- Holds a quadcopter's battery in place: two sprung latches on the battery drop in front of it.
- Datum: midway between two frame plates, on the centreline. The plates' inner faces are at heights ±20; the upper one is 1.5 mm thick and covers the post only within 5.8 mm of the centreline.
- An M3 screw comes through each plate on the centreline.
- Latches: 12 mm wide, at ±12 mm. Shut, they reach down to height 22 and press on the post's front face. Lifted, they clear anything up to 27.
- Two switches, one under each latch, lie against the front face below the upper plate. Each is 13.3 mm wide and 6.5 mm high, with an M3 screw at (±12, 10).
- Load: 43 N on each latch when the aircraft is held tail down.
- Depth available: 7.5 mm. 200 a year.

With 43 N on each latch, strength is no issue. A tooth 12 mm wide and 6.35 mm thick sees about 2 MPa at its root. The thickness comes from the M3 threads in the edges, which keep 1.7 mm of metal on either side.

I cut the post from 6.35 mm 6061-T6 plate by laser, then drill and tap it in a jig. It is a flat Y: a 7 mm stem from the lower plate that widens to 36 mm.

Two teeth rise past the upper plate to height 26. The latches overlap them by 4 mm when shut and clear them when lifted. Between the teeth the edge stops at height 20 and carries the upper plate.

The threads in both edges are 8 mm deep. The two switch threads go through the plate, so that switches and teeth share one face and keep their position to each other.

CAD program (build123d, mm):

```python
"""Latch post. Its two teeth stand up past the upper plate, and a switch is screwed in front of each.

Drawn lying flat: heights from the datum run along y, and the front face is at z = 6.35."""

import math
from build123d import *

M3_DRILL = 2.5
CUT = Mode.SUBTRACT
PLATE_Z = 20
THICK_PLATE = 6.35
EDGE_THREAD, EDGE_DRILL = 8, 10.5  # M3 in the edges of what stands between the plates
NODE = (3.5, 8)
LATCH_X = 12
LATCH_HALF = 6
TOOTH_TOP = 26
SWITCH_SCREW_Z = 10


def outline(points, plane=Plane.XY):
    """A polygon; a third number rounds that corner."""
    with BuildSketch(mode=Mode.PRIVATE) as sketch:
        area = sum(a[0] * b[1] - a[1] * b[0] for a, b in zip(points, [*points[1:], points[0]]))
        Polygon(*[p[:2] for p in (points if area > 0 else points[::-1])], align=None)
        for p in points:
            if len(p) > 2 and p[2]:
                fillet(sketch.vertices().sort_by_distance((p[0], p[1], 0))[0], p[2])
    return plane * sketch.sketch_local


def mirrored(half):
    """The points of a half outline, followed by their mirror images across its first coordinate's zero."""
    return [*half, *[(-p[0], *p[1:]) for p in half[::-1]]]


def prism(points, start, end, mode=Mode.ADD, plane=Plane.XY):
    extrude(outline(points, plane.offset(start)), end - start, dir=plane.z_dir, mode=mode)


def rounds(centres, d, start, end, mode=Mode.ADD, plane=Plane.XY, taper=0):
    """Bosses, or with CUT holes; taper narrows them toward the end."""
    with BuildSketch(plane.offset(start), mode=Mode.PRIVATE) as sketch:
        with Locations(*centres):
            Circle(d / 2)
    extrude(sketch.sketch, abs(end - start), dir=plane.z_dir * math.copysign(1, end - start), taper=taper, mode=mode)


O = [(0, 0)]
EDGEWISE = Plane(origin=(0, 0, THICK_PLATE / 2), x_dir=(1, 0, 0), z_dir=(0, 1, 0))  # for holes in the edge of a plate that is cut lying flat
SWITCH_SCREWS = [(side * LATCH_X, SWITCH_SCREW_Z) for side in (1, -1)]

inner, outer = LATCH_X - LATCH_HALF, LATCH_X + LATCH_HALF
with BuildPart() as post:
    prism(mirrored([(NODE[0], -PLATE_Z), (NODE[0], -2, 4), (outer, SWITCH_SCREW_Z - 2, 4), (outer, TOOTH_TOP), (inner, TOOTH_TOP), (inner, PLATE_Z)]), 0, THICK_PLATE)
    for end in (1, -1):
        rounds(O, 3, end * PLATE_Z, end * (PLATE_Z - EDGE_THREAD), CUT, EDGEWISE)
        rounds(O, M3_DRILL, end * PLATE_Z, end * (PLATE_Z - EDGE_DRILL), CUT, EDGEWISE)
    rounds(SWITCH_SCREWS, 3, 0, THICK_PLATE, CUT)

result = post.part
```
